A conveyor belt slides on plastic strips that are too soft to span the gaps between their cross bars. Each strip needs a stiff support beneath it. Sizes are in mm, along from the first cross bar and down from the belt's sliding face.

- The strip is 12 wide and 38 deep, so its underside is 38 down. It runs on to 1,153.5 along, and needs support almost to that end. Its modulus is about 700 MPa.
- The support is joined for good to three round cross bars, 20 in diameter, at 0, 540 and 1,080 along, axes 60 down.
- Tracks of the next section begin 1,169.5 along. The returning belt passes 110 down.
- Load: a 12 kg pack, 118 N, with its whole weight on one strip, anywhere along it. Sag between cross bars should stay below 0.5.
- Food area, hosed every shift; no ledges that hold water.
- 180 are made yearly.

On its own, the strip would sag 118 × 540³ / (48 × 700 × 54,900) = 10 mm between cross bars. A steel bar on edge cures that with little material. At 4 x 25 mm in stainless 304, it sags 118 × 540³ / (48 × 193,000 × 5,208) = 0.4 mm.

It is narrower than the 12 mm strip, so it adds no ledge, and it stays 47 mm above the returning belt.

Three round-topped notches, 20.4 mm wide, saddle it on the cross bars. They set its height and its place along the conveyor before it is welded. It can still tip, and slide sideways on the cross bars, so a jig must hold it upright and centred under the strip. Each leaves 12 mm of steel above the cross bar, which is the weakest section.

The far end runs 67.5 mm past the last cross bar, to within 6 mm of the strip's end. A pack on that tip gives 118 × 67.5 / (4 × 12² / 6) = 83 MPa, which 304 takes easily.

The bar is laser-cut, so outline and notches come from one cut, then brushed and straightened, because the strip copies any bow.

The part in CadQuery (millimetres):

```python
"""Infeed carrier.

Its origin is level with the belt's sliding face, at the bar's near end, 20 before the first cross bar's axis; x runs along, z up.
Stations are counted from the start of the curve, 1,282.5 past the first cross bar.
"""

import cadquery as cq

CURVE_LEAD = 105  # straight at each end of the curve section
INFEED_LEN = 1275
TAIL_JOINT = -CURVE_LEAD - INFEED_LEN
INFEED_MID = TAIL_JOINT + INFEED_LEN / 2
SIDE_CORNER_R = 4
INFEED_BAY = 270
SPACER_D = 20
SPACER_ZS = (-25, -60)
INFEED_SPACERS = [INFEED_MID + k * INFEED_BAY for k in (-2, 0, 2)]
STRIP_H = 38
SEAT_PLAY = 0.4
CARRIER_H, CARRIER_TAIL, CARRIER_TIP = 25, 20, 135  # steel bars under the straight strips; their tips stop so far from the curve
PLATE_T = 4


def elevation(x=0, y=0):
    """The side view, for a piece whose origin is at station x; it extrudes toward -y."""
    return cq.Workplane("XZ", origin=(-x, y, 0))


def notches(plane, points, width, length=60):
    """Round-topped notches about the points, open downward."""
    return (
        plane.pushPoints([(x, y - length / 2) for x, y in points])
        .slot2D(length + width, width, 90)
        .extrude(PLATE_T, both=True)
    )


start = INFEED_SPACERS[0] - CARRIER_TAIL
end = -CARRIER_TIP
spacers = INFEED_SPACERS

bar = (
    elevation(start)
    .moveTo((start + end) / 2, -STRIP_H - CARRIER_H / 2)
    .rect(end - start, CARRIER_H)
    .extrude(PLATE_T / 2, both=True)
    .edges("|Y")
    .fillet(SIDE_CORNER_R)
)

seats = [(x, SPACER_ZS[1] - SEAT_PLAY / 2) for x in spacers]
result = bar.cut(notches(elevation(start), seats, SPACER_D + SEAT_PLAY))
```
